On a spraying drone, a hose brings crop chemicals along each arm to a spray bar. This part passes the liquid from hose to bar and hangs the bar under an aluminium drum that the liquid must never touch.

- Datum: the centre of the drum's flat underside, with M3 threads 14 mm to each side, across the arm.
- Hose fitting: an M5 x 7 barb with an 8 mm hexagon, level, pointing along the arm to the body, its axis 5.9 mm below the datum.
- Bar: 12 mm polypropylene pipe rising on the vertical axis. Its bend begins 16.9 mm down. On neighbouring arms the bend points different ways.
- 3.5 bar at most.
- The bar must come off with hand tools.
- 800 a year, for all arms together.

Polypropylene stands the chemicals and welds to the pipe, so the joint needs no seal. The piece is turned from bar; only the ears and the barb's seat need the mill.

A round socket, 11.5 mm wide and 7 mm deep, takes the pipe at any angle. One head therefore serves all four arms, and the welding fixture sets the direction. The wall round the socket is 1.75 mm, which 3.5 bar loads with under 2 MPa. The socket is 0.5 mm tighter than the pipe, because that squeeze presses the melt together in socket fusion. A 12 mm bore would give none, and the weld might leak.

The 5 mm waterway ends 3.4 mm below the drum, so solid plastic keeps the liquid from the aluminium. The barb's thread meets it from the side. Its 9.5 mm seat is sunk 1 mm into the round body, because the hexagon needs a flat to sit on.

The flange is 36 x 20 mm and 3 mm thick. Two screws through it release the whole bar from the drum.

CAD program (build123d, mm):

```python
"""Inlet head. Leads the liquid from the hose into the drop pipe.
The origin lies on the arm's axis, 58.6 mm above the centre of the drum's underside; z points up, and x outward along the arm."""

from build123d import *

UP = (Align.CENTER, Align.CENTER, Align.MIN)
PITCH = {3: 0.5, 4: 0.7, 5: 0.8, 6: 1, 8: 1.25, 10: 1, 12: 1, 13.157: 1.337}  # M10 and M12 are fine threads; the last is R1/4
CLEAR = {3: 3.4, 4: 4.5, 5: 5.5}
MOUNT_TOP = 21
DRUM_WALL = 2
DRUM_FLOOR = 3
DRUM_POST = 22
BOARD_T = 1.6
ESC_LIFT = 6
MATE_EAR = (7.5, 3)
ESC_Z = -MOUNT_TOP - DRUM_WALL - MATE_EAR[1] - DRUM_POST - BOARD_T
DRUM_BOTTOM = ESC_Z - ESC_LIFT - DRUM_FLOOR
PIPE_D = 12
PIPE_R = 12
PIPE_SEAT = 7
PIPE_SQUEEZE = 0.5  # the socket is bored this much tighter than the pipe, to press the melt together in socket fusion
HEAD_D, HEAD_L, HEAD_T, HEAD_NOSE, HEAD_BORE, HEAD_SCREWS = 20, 36, 3, 15, 5, [(0, -14), (0, 14)]  # the inlet head is screwed under the drum, and the whole bar comes off with it
PORT_Z, PORT_FACE, PORT_FACE_D = -64.5, 9, 9.5
CRANK_Z = -87.5
BOSS_END = CRANK_Z + PIPE_R


def facing(at, toward):
    return Location(Plane(at, z_dir=toward))


def hole(at, along, d, depth):
    """A flat-bottomed or through hole that starts at a point and runs along a direction."""
    return {"at": tuple(at), "along": tuple(along), "d": d, "depth": depth}


def tapped(at, along, size, length, drilled=None):
    return {**hole(at, along, round(size - PITCH[size], 1), drilled or length + 3 * PITCH[size]), "tap": size, "tap_depth": length}


def drill(holes):
    for h in holes:
        with Locations(facing(h["at"], h["along"])):
            Cylinder(h.get("ream", h["d"]) / 2, h["depth"], align=UP, mode=Mode.SUBTRACT)
            if "tap" in h:
                Cylinder(h["tap"] / 2, h["tap_depth"], align=UP, mode=Mode.SUBTRACT)


def half_section(corners):
    """The half section of a turned piece. A corner is (radius, z), (radius, z, chamfer) or (radius, z, 0, round)."""
    with BuildSketch(mode=Mode.PRIVATE) as section:
        Polygon(*[c[:2] for c in corners], align=None)
        for c in corners:
            if len(c) > 2:
                corner = section.vertices().sort_by_distance(c[:2])[0]
                fillet(corner, c[3]) if len(c) > 3 else chamfer(corner, c[2])
    return Plane.XZ * section.face()


def pod_holes(z, down, depth, places, d):
    return [hole((*at, z), (0, 0, -down), d, depth) for at in places]


HEAD_FOOT, HEAD_ROOF = PORT_Z - 4, PORT_Z + HEAD_BORE / 2
INLET_HEAD = [(0, DRUM_BOTTOM), (HEAD_L / 2 + 0.5, DRUM_BOTTOM), (HEAD_L / 2 + 0.5, DRUM_BOTTOM - HEAD_T), (HEAD_D / 2, DRUM_BOTTOM - HEAD_T), (HEAD_D / 2, HEAD_FOOT), (HEAD_NOSE / 2, HEAD_FOOT - 2.5),
              (HEAD_NOSE / 2, BOSS_END, 0.8), ((PIPE_D - PIPE_SQUEEZE) / 2, BOSS_END, 0.4), ((PIPE_D - PIPE_SQUEEZE) / 2, BOSS_END + PIPE_SEAT), (HEAD_BORE / 2, BOSS_END + PIPE_SEAT), (HEAD_BORE / 2, HEAD_ROOF), (0, HEAD_ROOF)]


def head_outline():
    with BuildSketch(mode=Mode.PRIVATE) as outline:
        SlotOverall(HEAD_L, HEAD_D, rotation=90)
    return outline.face()


def head_screw_holes():
    return pod_holes(DRUM_BOTTOM, 1, HEAD_T, HEAD_SCREWS, CLEAR[3])


def head_port():
    """The barb's seat and its thread."""
    return [hole((-HEAD_D / 2, 0, PORT_Z), (1, 0, 0), PORT_FACE_D, HEAD_D / 2 - PORT_FACE), tapped((-PORT_FACE, 0, PORT_Z), (1, 0, 0), 5, PORT_FACE + 0.5, PORT_FACE + 2)]


with BuildPart() as head:
    revolve(half_section(INLET_HEAD), Axis.Z)
    extrude(head_outline(), BOSS_END, mode=Mode.INTERSECT)
    drill(head_screw_holes() + head_port())

result = head.part
```
